- Job: upper length of one side wall of a palletizing robot's column. It holds one end of the lift's head shaft.
- Datum: x forward from the column's turning axis, z up from this part's lower edge.
- Below: the lower wall, whose top edge runs from x −204 to 230.
- Shaft housing, on the outer face: axis at x 123.3, z 1,020; spigot 110 across; four 11 mm holes at 0° and 90° on a 140 circle. It brings 5.6 kN downward.
- Cover, on top at z 1,150: flat from x −130 to 190, then falling 12 over 30 at the back; 5.5 mm holes at x −105 and 170.
- Proximity switch M12 × 1 at x 212, z 985, looking inward.
- A carriage travels in front of x 235.
- The column's back, a rail upright, a guide bar and a lifting block join the inner face.
- Dusty hall; 150 a year.

The wall is a flat outline with a few holes, so it is laser-cut from 10 mm S235 and butt-welded to the length below. Ten millimetres gives the housing's M10 screws one diameter of thread, and leaves 2.5 mm on each side of the cover's M5 threads in the top edge.

The shaft's bore is 110.6, or 0.3 clear of the spigot all round. A welded column is never quite true, and the housing can be shifted until the shaft turns freely. Friction then carries the load: four screws at 20 kN each, with a coefficient of 0.15, hold 12 kN against 5.6. All threads are cut after welding.

The front edge stands at x 230 and clears the carriage by 5. At the back, the top corner is cut up to a millimetre under the cover's slope, so the cover's bend doesn't ride on it. The top front corner is cut off by 40 × 60.

The part in CadQuery (millimetres):

```python
"""Far upper side, drawn flat: x is forward from the column's turning axis, y is up from the lower edge (the brief's z), and z runs inward from the outer face."""

import math
import cadquery as cq

SIDES = (-1, 1)  # near, far
PITCH = {5: 0.8, 6: 1, 8: 1.25, 10: 1.5, 12: 1.75, 16: 2}  # ISO 261, coarse
LIFT_RANGE = (-570, 1820)
BRAKING = 40  # from full speed at peak force, the lift needs 34 and the reach 37
BASE_T = 20
DRUM_H = 174
DECK_T = 25
DECK_Z = BASE_T + DRUM_H
RING_SEAT = 2
RING_Z = DECK_Z + DECK_T - RING_SEAT
RING_H = 36
RING_STEP = 9
TABLE_T = 25
TABLE_Z = RING_Z + RING_STEP + RING_H - RING_SEAT
TABLE_TOP = TABLE_Z + TABLE_T
FOOT_T = 20
FOOT_TOP = TABLE_TOP + FOOT_T
SIDE_T = 10
COLUMN_TOP = 3550
COLUMN_FRONT = 230
BACK_FOOT, BACK_HEAD, BACK_CHAMFER, FRONT_CHAMFER = -285, -160, (30, 12), (40, 60)
SEAM_Z = 2400  # sides and back are butt welded from two lengths that fit the laser's table
BACK_LEAN = math.atan((BACK_HEAD - BACK_FOOT) / (COLUMN_TOP - BACK_CHAMFER[1] - FOOT_TOP))
STILE_FACE = 180
CAP_SCREW_X = (-105, 170)
LIFT_RAIL_TOP, LIFT_RAIL_STEEL_L = 55, 80  # size 35
LIFT_BELT_PITCH, LIFT_BELT_TEETH, LIFT_BELT_BACK = 14, 40, 2.6  # ISO 13050 H14M
LIFT_R = LIFT_BELT_PITCH * LIFT_BELT_TEETH / (2 * math.pi)
CARRIAGE_X = STILE_FACE + LIFT_RAIL_TOP
CARRIAGE_Z = 1425
BLOCK_SPREAD = 280
CARRIAGE_LAND = 5
PACKER_T = 15  # between the belt's back and the carriage
BELT_X = CARRIAGE_X - CARRIAGE_LAND - PACKER_T  # the back of its front run
HEAD_X, HEAD_Z = BELT_X - LIFT_BELT_BACK - LIFT_R, 3420
HEAD_HOUSING_SPIGOT, HEAD_HOUSING_SCREW, HEAD_HOUSING_PCD = 110, 10, 140
LIMIT_X = 212


def tapped_blind(screw, depth):
    """A blind tapped hole with its drill point, opening at the origin and running along -y."""
    core = round(screw - PITCH[screw] + 0.01, 1)
    deep = depth + 3 * PITCH[screw]
    return (
        cq.Workplane("XY")
        .polyline([(0, 0), (screw / 2, 0), (screw / 2, -depth), (core / 2, -depth), (core / 2, -deep), (0, -deep - 0.3 * core)])
        .close()
        .revolve(360, (0, 0, 0), (0, 1, 0))
    )


def back_edge(z):
    return BACK_FOOT + (z - FOOT_TOP) * math.tan(BACK_LEAN)


LIFT_LIMIT_Z = [CARRIAGE_Z + end + s * ((BLOCK_SPREAD + LIFT_RAIL_STEEL_L) / 2 - BRAKING) for s, end in zip(SIDES, LIFT_RANGE)]  # a far rail block passes each

plate = (
    cq.Workplane("XY", origin=(0, -SEAM_Z, 0))
    .polyline([
        (back_edge(SEAM_Z), SEAM_Z),
        (COLUMN_FRONT, SEAM_Z),
        (COLUMN_FRONT, COLUMN_TOP - FRONT_CHAMFER[1]),
        (COLUMN_FRONT - FRONT_CHAMFER[0], COLUMN_TOP),
        (BACK_HEAD + BACK_CHAMFER[0] + 1, COLUMN_TOP),
        (BACK_HEAD, COLUMN_TOP - BACK_CHAMFER[1] - 1),
    ])
    .close()
    .moveTo(LIMIT_X, LIFT_LIMIT_Z[1])
    .circle(12 / 2)
    .center(HEAD_X, HEAD_Z)
    .circle(HEAD_HOUSING_SPIGOT / 2 + 0.3)
    .polarArray(HEAD_HOUSING_PCD / 2, 0, 360, 4)
    .circle(HEAD_HOUSING_SCREW / 2)
    .extrude(SIDE_T)
)

for x in CAP_SCREW_X:
    plate = plate.cut(tapped_blind(5, 12).translate((x, COLUMN_TOP - SEAM_Z, SIDE_T / 2)))

result = plate
```
